A cart's plastic tub tips about a level axis 12 mm below its floor, and needs a hinge half under that floor. Measure from the axis, forward positive, and from the middle. The frame's hinge eyes have outer faces 200.7 mm out and take bolts with an 11.7 mm shoulder. The floor has 9 mm holes at 70 mm forward, 62 and 190 mm out, and at 55 mm back, 190 mm out. Lowered, the tub rests through this part on rails whose tops lie 10 mm above the axis; two M8 bolt heads stand 5.3 mm proud of that level, 26 mm forward and 120 mm out, under 5 mm deep channels in the floor's underside. The rails are hollow, 20 mm wide and centred 190 mm out; a 17 mm hole in the top of each, 69.7 mm forward, takes the nut of the floor screw there. At 90° the part must stop the tub against a steel tube whose face is 16 mm ahead of the axis. Each hinge point carries 700 N. Outdoor use; 60,000 a year.

Only 2 mm is left between floor and rails, so the part is a 2 mm sheet of S355, stamped, folded and powder coated. It is 161 mm long and spreads the hinge load over six M8 screws in the soft floor.

Its sides fold down into flanges 403 mm apart inside. That leaves 0.8 mm beside each eye, for coating and for a welded frame that comes out a little wide. The 12 mm hinge holes are drilled in line after folding. At 700 N each bears about 30 MPa.

The flanges are 28 mm deep, so their edges lie 16 mm beyond the axis. When the tub stands at 90° those edges land flat on the tube, and no separate stop is needed. Their corners are rounded to 10 mm. Two 40 mm windows clear the bolt heads as the plate swings down over them.

The part in CadQuery (millimetres):

```python
"""Hinge plate, drawn upside down: its back, which meets the tub's floor, is on z = 0, and the hinge axis is at x = 0, z = 12. Lowered, it lies on the frame; the windows clear the frame's two bolt heads."""

import cadquery as cq

RAIL = 20
RAIL_Y = 190
EYE_BORE = 12
REAR_X = 26
ARCH_BOLT_Y = 120
FLOOR_Z = 12
PLATE_T, PLATE_FRONT, PLATE_REAR, PLATE_PLAY, PLATE_CORNER, PLATE_WINDOW, PLATE_HOLE = 2, 88, -73, 1.5, 10, 40, 8.5
PLATE_BOLTS = [*((70, y) for y in (-RAIL_Y, -62, 62, RAIL_Y)), (-55, -RAIL_Y), (-55, RAIL_Y)]  # rear pair
PLATE_Y, FLANGE_H = RAIL_Y + RAIL / 2 + PLATE_PLAY + PLATE_T, FLOOR_Z + REAR_X - RAIL / 2


def channel(x, length, half, height, t):
    """A U of sheet, its back on z = 0, bent at a radius of one thickness."""

    def block(inset):
        return (
            cq.Workplane("YZ", origin=(x, 0, 0))
            .center(0, (height + inset) / 2)
            .rect(2 * (half - inset), height - inset)
            .extrude(length)
            .edges("|X and <Z")
            .fillet(2 * t - inset)
        )

    return block(0).cut(block(t))


plate = (
    channel(PLATE_REAR, PLATE_FRONT - PLATE_REAR, PLATE_Y, FLANGE_H, PLATE_T)
    .edges("|Y and >Z")
    .fillet(PLATE_CORNER)
)

bolt_holes = cq.Workplane("XY").pushPoints(PLATE_BOLTS).circle(PLATE_HOLE / 2).extrude(PLATE_T)
windows = (
    cq.Workplane("XY")
    .pushPoints([(REAR_X, -ARCH_BOLT_Y), (REAR_X, ARCH_BOLT_Y)])
    .circle(PLATE_WINDOW / 2)
    .extrude(PLATE_T)
)
eyes = cq.Workplane("XZ").center(0, FLOOR_Z).circle(EYE_BORE / 2).extrude(PLATE_Y + 1, both=True)

result = plate.cut(bolt_holes).cut(windows).cut(eyes)
```
